A turbomolecular pump has a fixed hub in the middle of its inlet, with a 36 mm opening that leads down to a dry bearing. This part closes the opening against flakes and dropped screws from the vacuum chamber.

- Seat: the hub's flat top, 83 mm across. Nothing inside the opening stands above it.
- The hub has six M3 threads, 8 mm deep, on a 62 mm circle, 60° apart.
- The pump's inlet face lies 10 mm above the seat. Nothing may reach it.
- High vacuum, 10⁻⁷ hPa: bare, washable surfaces. The space underneath vents downward, so no seal is needed.
- It comes off whenever the bearing below is serviced.
- 600 a year.

Nothing loads this cap, so it is a plain disc that must stay clean and come off easily. I turn it from aluminium 6061-T6 and leave it bare.

At 78 mm across it covers the opening and the screw circle, and stays 2.5 mm inside the hub's edge. It is 6 mm thick, which leaves 4 mm to the inlet face. An M3 × 12 countersunk screw then has 6 mm in the hub's thread.

The six 3.4 mm holes have 90° countersinks, 6.72 mm wide, so the heads lie flush and nothing stands up into the gas. The top edge has a 1 mm chamfer.

The part in CadQuery (millimetres):

```python
"""Hub cap."""

import cadquery as cq

CAP_R = 39
CAP_H = 6

cap = (
    cq.Workplane("XY")
    .circle(CAP_R)
    .extrude(CAP_H)
    .faces(">Z")
    .edges()
    .chamfer(1)
    .faces(">Z")
    .workplane()
    .polarArray(31, 30, 360, 6)
    .cskHole(2 * 1.7, 2 * 3.36, 90)
)

result = cap
```
